How stiffly a gripped rim turns in its hub depends on four disc springs, 28 x 14.2 x 0.8 mm, and this part must press them, let a fitter set the force from outside, and then stay put while the hub swings 90 degrees each way. Measured outward from the washer they rest on, the springs stack 7.2 mm high when free and 6.6 mm at the wanted 285 N; the shaft ends 0.2 mm below the washer's face and has an M10 x 1 thread 14 mm deep in a hole that ends in a cone 20.5 mm down. The recess around them is 31 mm wide and its rim lies 10.5 mm out; 80 are needed a year.

Setting and locking are the task; the force itself is small. A flanged screw does the first. With 1 mm pitch, the springs go from free to 285 N in 0.6 of a turn, fine enough to set by feel.

It is turned from C45 bar. The head is 29.5 mm across, covering the 28 mm springs and clearing the recess, and 4 mm thick, which brings it level with the recess's rim within 0.1 mm. A 14 mm shoulder under it centres the springs and stops 1 mm short of the shaft's end, so there is room to tighten further as the lining wears. A groove 2 mm wide lets the thread run out.

Two 3 mm holes, 20 mm apart, take a pin spanner, since the recess leaves no room for a spanner round the head. For the lock, the cap is drilled through and tapped M5 from its tip: a long set screw bears on the cone in the shaft and jams the thread.

The model, in CadQuery:

```python
"""Hub cap. Screwed into the hub shaft with a pin spanner until the gripped rim turns as stiffly as wanted.

Z points outward along the shaft; the face of the washer under the springs lies at z = 34.5.
"""

import cadquery as cq

BOTH = (-1, 1)
CLEAR = {3: 3.4, 4: 4.5, 5: 5.5, 6: 6.6, 8: 9}


def hole(at, d, depth):
    """A drilled hole, with its depth to the drill's tip."""
    r = d / 2
    return (
        cq.Workplane("XZ")
        .polyline([(0, 0), (r, 0), (r, 0.6 * r - depth), (0, -depth)])
        .close()
        .revolve(360, (0, 0), (0, 1))
        .translate(at)
    )


DISC_T = 8
FRICTION_T = 1.5
LINING_T = 1.5
BOSS_FROM = DISC_T + FRICTION_T + LINING_T
BUSH_FLANGE_T = 1.5
BOSS_BORE_LENGTH = 21
THRUST_AT = BOSS_FROM + BOSS_BORE_LENGTH + BUSH_FLANGE_T
SPRINGS = 4
SPRING_FITTED = 1.65
SPRING_GUIDE = 14
HUB_SHAFT_END, HUB_CAP_AT = THRUST_AT + 0.8, THRUST_AT + 1 + SPRINGS * SPRING_FITTED
HUB_CAP_T = 4
HUB_THREAD = (10, 1)
HUB_CAP_TIP = 23
HUB_CAP_NECK = HUB_SHAFT_END + 1
HUB_CAP_TOP = HUB_CAP_AT + HUB_CAP_T

edge = 0.5
thread_r, guide_r, rim_r = HUB_THREAD[0] / 2, SPRING_GUIDE / 2, 29.5 / 2
groove_r, groove_width = 8.5 / 2, 2

# Half the section, with the outer corners chamfered and the thread's runout groove under the neck
outside = [
    (0, HUB_CAP_TIP),
    (thread_r - edge, HUB_CAP_TIP),
    (thread_r, HUB_CAP_TIP + edge),
    (thread_r, HUB_CAP_NECK - groove_width),
    (groove_r, HUB_CAP_NECK - groove_width),
    (groove_r, HUB_CAP_NECK),
    (guide_r - edge, HUB_CAP_NECK),
    (guide_r, HUB_CAP_NECK + edge),
    (guide_r, HUB_CAP_AT),
    (rim_r - edge, HUB_CAP_AT),
    (rim_r, HUB_CAP_AT + edge),
    (rim_r, HUB_CAP_TOP - edge),
    (rim_r - edge, HUB_CAP_TOP),
    (0, HUB_CAP_TOP),
]
piece = cq.Workplane("XZ").polyline(outside).close().revolve(360, (0, 0), (0, 1))

# M5 thread from the tip, running into the clearance hole from the top
piece = piece.cut(
    cq.Workplane("XY", origin=(0, 0, HUB_CAP_TIP)).circle(5 / 2).extrude(13)
)
piece = piece.cut(hole((0, 0, HUB_CAP_TOP), CLEAR[5], 12))

# Spanner holes
for s in BOTH:
    piece = piece.cut(hole((s * 10, 0, HUB_CAP_TOP), 3, 3.4))

result = piece
```
